- Outer face of an instrument's keypad: 18 keys, two lamps and a display. Spills and 70% ethanol wipes must not get in through the keys.
- It lies on a flat metal plate in a recess of the housing. Datum: centre of the panel's top edge; x across to the user's left, y down the slope.
- The recess runs from y = 3.8 to 126.8, with a bowed lower end. Its half-width is 67.9 mm at the top, 66.4 at y = 64 and 53.3 at y = 123.9.
- Plate openings for keys: 14 ovals of 12.7 x 11 mm, at x = 0, 15.5 and 31 in rows y = 64, 79, 94 and 109, and at (50, 64) and (-26, 109); four 11.5 mm rounds at (-23, 64), (-15.5, 79), (-31, 79) and (-23, 94).
- Under each key, a switch stem of 3.5 mm stands 0.3 mm above the plate and travels 0.25 mm at 1.6 N.
- Clear windows sit behind it: 66 x 38 mm at (0, 33.5), 12 x 6 mm at (-45, 63). The lamps are at (-42, 63) and (-48, 63).
- Quantity: 1,500 a year.

A spill can't enter at a key that has no gap round it, so all 18 keys are formed in one film. It is 0.3 mm polycarbonate: the keys are pressed into the warm sheet over a simple tool, then windows and edge are die-cut. Ethanol can craze polycarbonate under strain, and every press bends the film round its key. Whether the keys stay whole under years of wipes and presses is still to be tested; if they crack, the film must be polyester.

- **Key height:** 0.45 mm. The stems stand 0.3 mm above the plate, so each key rests 0.15 mm clear and doesn't hold its switch down. A full press moves it 0.15 + 0.25 = 0.4 mm, so it never passes flat.
- **Key shape:** ovals of 12.2 x 10.5 mm and 11 mm rounds, 0.25 mm inside the plate's openings all round. The sides slope 60° from upright, which suits shallow forming. The force is estimated at 3.5 N with the switch, still to be tested.
- **Windows:** a 61 x 33 mm opening for the display and two 3 mm holes for the lamps. The film laps the clear pieces by 2.5 and 1.5 mm, which gives a bond all round.
- **Outline:** 0.4 mm inside the recess at the sides and 0.2 to 0.3 mm at the ends, so the film drops in without buckling.

The part in build123d (millimetres):

```python
"""Overlay. One closed film, with the keys embossed in it."""

from functools import cache
from build123d import *

OVERLAY = [(67.5, 4), (66, 64), (53, 123.5), (0, 126.5)]
FILM = 0.3
KEY_PITCH, KEY_ROWS, KEY = 15.5, (64, 79, 94, 109), (12.2, 10.5)
RUN_KEY, SCREEN_KEY = (-26, KEY_ROWS[3]), (50, KEY_ROWS[0])
OVAL_KEYS = [(i * KEY_PITCH, s) for s in KEY_ROWS for i in (2, 1, 0)] + [SCREEN_KEY, RUN_KEY]
ARROW_KEYS, ARROW_D = [(-23, KEY_ROWS[0]), (-15.5, KEY_ROWS[1]), (-31, KEY_ROWS[1]), (-23, KEY_ROWS[2])], 11  # round pads under the printed arrows
EMBOSS = 0.45
EMBOSS_DRAFT = 60
LAMPS_AT = (-45, 63)
LAMP_D = 3
LAMPS = [(LAMPS_AT[0] + x, LAMPS_AT[1]) for x in (3, -3)]
SCREEN_S, SCREEN = 33.5, (61, 33)
CUT = Mode.SUBTRACT


def raised(face, z0, z1, taper=0):
    """The face drawn from z0 to z1; it narrows on the way by the taper."""
    with BuildPart() as body:
        extrude(Pos(0, 0, z0) * face, abs(z1 - z0), dir=(0, 0, z1 - z0))
    sides = lambda solid: [f for f in solid.faces() if f.bounding_box().size.Z > 0.01]
    neutral = Plane((0, 0, z0), z_dir=(0, 0, z1 - z0))
    return Part([s.draft(sides(s), neutral, taper) for s in body.solids()]) if taper else body.part


def inset_by(face, inset):
    """The outline moved inward, in true lines and arcs."""
    edges = face.face().outer_wire().offset_2d(-inset, Kind.INTERSECTION).edges() if inset else face.edges()
    with BuildSketch() as smaller:
        with BuildLine():
            for e in edges:
                Line(e @ 0, e @ 1) if e.geom_type == GeomType.LINE else ThreePointArc(e @ 0, e @ 0.5, e @ 1)
        make_face()
    return smaller.sketch


def bowed(side, front, r, rear_r=0):
    """A plan with a straight rear, arcs through the side's three points, and a front that bows to y = front."""
    with BuildSketch() as face:
        with BuildLine():
            mirror(ThreePointArc(*side), Plane.YZ)
            Line(side[0], (-side[0][0], side[0][1]))
            ends = side[2], (-side[2][0], side[2][1])
            Line(*ends) if front == side[2][1] else ThreePointArc(ends[0], (0, front), ends[1])
        make_face()
        fillet(face.vertices().group_by(Axis.Y)[-1], r)
        if rear_r:
            fillet(face.vertices().group_by(Axis.Y)[0], rear_r)
    return face.sketch


@cache
def overlay_outline(inset=0):
    return inset_by(bowed(OVERLAY[:3], OVERLAY[3][1], 4), inset)


def keys(grow=0):
    with BuildSketch() as face:
        with Locations(*OVAL_KEYS):
            SlotOverall(KEY[0] + 2 * grow, KEY[1] + 2 * grow)
        with Locations(*ARROW_KEYS):
            Circle(ARROW_D / 2 + grow)
    return face.sketch


def overlay_blank():  # clear windows are bonded behind the openings for the display and the lamps
    with BuildPart() as film:
        with BuildSketch():
            add(overlay_outline())
            with Locations((0, SCREEN_S)):
                RectangleRounded(*SCREEN, 0.8, mode=CUT)
            with Locations(*LAMPS):
                Circle(LAMP_D / 2, mode=CUT)
        extrude(amount=FILM)
    return film.part


with BuildPart() as film:
    add(overlay_blank())
    add(raised(keys(), FILM, FILM + EMBOSS, EMBOSS_DRAFT))
    add(raised(keys(), 0, EMBOSS, EMBOSS_DRAFT), mode=CUT)

result = film.part
```
